Half a turn of this part lowers a calibration weight onto a balance's load stem, and the next half turn parks it again. It sits on a gear motor's 3 mm shaft, which has a flat 1 mm from its axis and stands 8.5 mm out of a wall where screw heads take up the first 1.3 mm. Above it lies the flat stainless underside of an arm, 5.8 mm over the shaft's axis when parked, pressing down with 10 N; the contact is 19 mm from the arm's pivot and the weight 58 mm, and the weight must come down 2.5 mm to its seat, with the arm then going on by about as much again to stand clear. It should stay parked without current, and the yearly quantity is 2,500.

A round disc with its bore off centre is enough, since only the two end positions matter. It is turned from brass bar and drilled in a jig. Brass slides on the stainless arm without seizing.

The bore is 0.8 mm off centre, so the arm drops 1.6 mm at the cam and 1.6 x 58 / 19 = 4.9 mm at the weight: 2.5 mm to the seat and 2.4 mm beyond. With 0.5 mm it would be 3.1 mm, hardly clear. A diameter of 10 mm then gives the parked height of 5 + 0.8 = 5.8 mm.

When parked, the arm rests straight above the shaft, so its load doesn't try to turn the cam.

An M2.5 set screw clamps on the shaft's flat. The thick side has 4.8 mm above the flat, so a 4 mm screw sinks in; the thin side has 3.2 mm. The 5 mm width leaves 1.25 mm of track beside the screw hole.

CAD program (FreeCAD, mm):

```python
"""Cam. The origin is the centre of one end face of the disc and z runs along the shaft, through the disc; when parked, +Y is up and the shaft's axis lies 0.8 mm below the origin."""

import FreeCAD as App
import Part
from FreeCAD import Vector

BACK = Vector(0, 1, 0)
CAM_D = 10
CAM_W = 5
CAM_THROW = 0.8
CAM_BORE = 3.02

cam = Part.makeCylinder(CAM_D / 2, CAM_W)
bore = Part.makeCylinder(CAM_BORE / 2, CAM_W + 2, Vector(0, -CAM_THROW, -1))
cam = cam.cut(bore)
cross_hole = Part.makeCylinder(1.25, CAM_D, Vector(0, -CAM_THROW, CAM_W / 2), BACK)
cam = cam.cut(cross_hole)

result = cam
Part.show(result)
```
